This piece lies on the counter and carries a clear display case. Take the centre of its upper face as datum, x to the right and y to the rear. Three fixed walls of 2 mm sheet (within 0.1 mm) stand on it, each with three tabs 21 mm long. The back wall's mid-plane is at y = 116, its tabs at x = 0 and ±115; the side walls' are at x = ±146.5, their tabs at y = −80, 5 and 90. Middle tabs are 5 mm high and must hold by friction after a hand push; outer ones are 4 mm high and must be free to slide. A door of the same sheet runs at y = −110.5, its lower edge 4 mm below the datum. It leaves to the left and stops with its 287 mm running edge centred on x = 0, sometimes with 150 N. Rooms go from dry to damp. We need 2,000 a year.

The joints have to be tight at three places and free at six. I use edge-glued pine, 300 × 240 × 11 mm, with the grain along the width, routed from the upper face in one set-up.

All mortises are 2.2 mm wide, which clears 2.1 mm sheet, and 5.5 mm deep, so no tab touches the floor. The tight ones measure 20 mm where the sheet's corners meet the round ends, so a 21 mm tab bites 0.5 mm at each end. The outer ones leave almost 1.5 mm at each end. Pine moves about 1% across its grain, 0.85 mm over the 85 mm from a side wall's middle tab.

The door track is 2.6 mm wide and 4 mm deep. Its left end opens in a V, so the door is easy to feed in; its blind right end has 6 mm of wood behind it as the stop. Outside the side mortises 2.4 mm of pine remains, so the board must not be knocked there.

The part in CadQuery (millimetres):

```python
"""Base. Its underside is at z = 0, so the datum, the centre of the upper face, is at z = WOOD."""

from math import sqrt
import cadquery as cq

WIDTH = 300
DEPTH = 240
WOOD = 11  # bare sanded pine, grain along the width; edge-glued strips, drawn as one board
BOARD_R = 5
EDGE_R = 0.5  # the wood's edges are eased with sandpaper
SHEET = 2  # extruded acrylic, stock thickness, within 0.1
MORTISE_W, MORTISE_DEPTH = SHEET + 0.2, WOOD / 2  # clears the thickest sheet
MOUTH = 0.4  # chamfer that leads the sheet into a mortise
BITE = 0.5  # interference at the corners, along a tight tab at each end
TIGHT_BY = 2 * BITE + sqrt(MORTISE_W**2 - SHEET**2)  # a tight tab is this much longer than its mortise between centres
DOOR_W = 295  # shut, it is flush with the outside of both side walls
DOOR_Y = -110.5
DOOR_GAP = 1  # to the side walls, so that it passes them when the pine has shrunk
TRACK_W, TRACK_DEPTH = 2.6, 4
STOP_L = 4
RUNNER_L = DOOR_W - 2 * STOP_L
TRACK_END = (RUNNER_L - sqrt(TRACK_W**2 - SHEET**2)) / 2  # centre of the blind round end that stops the door
FLARE_W, FLARE_L = 6, 10  # the track opens in a V at the board's end
NOTCH_R, NOTCH_LIP_R = 3.5, 1  # notch at the track's mouth
SIDE_D = 227
SIDE_X = (DOOR_W - SHEET) / 2
SIDE_Y = DOOR_Y + SHEET / 2 + DOOR_GAP + SIDE_D / 2
SIDE_PITCH = 85
BACK_Y = 116
BACK_PITCH = 115
TAB_L = 21
TIGHT_L, FREE_L = TAB_L - TIGHT_BY, TAB_L + 2  # their mortises, between centres
BOARD_MORTISES = {  # middles, length between centres, angle
    "tight back mortise": ([(0, BACK_Y)], TIGHT_L, 0),
    "free back mortise": ([(x, BACK_Y) for x in (-BACK_PITCH, BACK_PITCH)], FREE_L, 0),
    "tight side mortise": ([(x, SIDE_Y) for x in (-SIDE_X, SIDE_X)], TIGHT_L, 90),
    "free side mortise": ([(x, SIDE_Y + y) for x in (-SIDE_X, SIDE_X) for y in (-SIDE_PITCH, SIDE_PITCH)], FREE_L, 90),
}


def mortised_board(blank, mortises):
    """A pine board with eased edges, and blind mortises in its upper face."""
    board = blank.faces("|Z").edges().fillet(EDGE_R)
    for middles, length, angle in mortises.values():
        board = board.cut(
            cq.Workplane("XY", origin=(0, 0, WOOD))
            .pushPoints(middles)
            .slot2D(length + MORTISE_W, MORTISE_W, angle)
            .extrude(-MORTISE_DEPTH)
        )
    mouths = board.faces(">Z").val().innerWires()
    return board.newObject(mouths).edges().chamfer(MOUTH)


notch = cq.Workplane("XY", origin=(-WIDTH / 2, DOOR_Y, 0)).circle(NOTCH_R).extrude(WOOD)
notch_lips = cq.selectors.BoxSelector(
    (-WIDTH / 2 - 0.5, DOOR_Y - NOTCH_R - 0.5, 0),
    (-WIDTH / 2 + 0.5, DOOR_Y + NOTCH_R + 0.5, WOOD),
)
blank = (
    cq.Workplane("XY")
    .rect(WIDTH, DEPTH)
    .extrude(WOOD)
    .edges("|Z")
    .fillet(BOARD_R)
    .cut(notch)
    .edges("|Z")
    .edges(notch_lips)
    .fillet(NOTCH_LIP_R)
)

# door track, open to the left
track = (
    cq.Workplane("XY", origin=(TRACK_END - WIDTH / 2, DOOR_Y, WOOD))
    .slot2D(WIDTH + TRACK_W, TRACK_W)
    .extrude(-TRACK_DEPTH)
)
flare = (
    cq.Workplane("XY", origin=(-WIDTH / 2, DOOR_Y, WOOD))
    .polyline([(0, FLARE_W / 2), (0, -FLARE_W / 2), (FLARE_L, -TRACK_W / 2), (FLARE_L, TRACK_W / 2)])
    .close()
    .extrude(-TRACK_DEPTH)
)

result = mortised_board(blank, BOARD_MORTISES).cut(track).cut(flare)
```
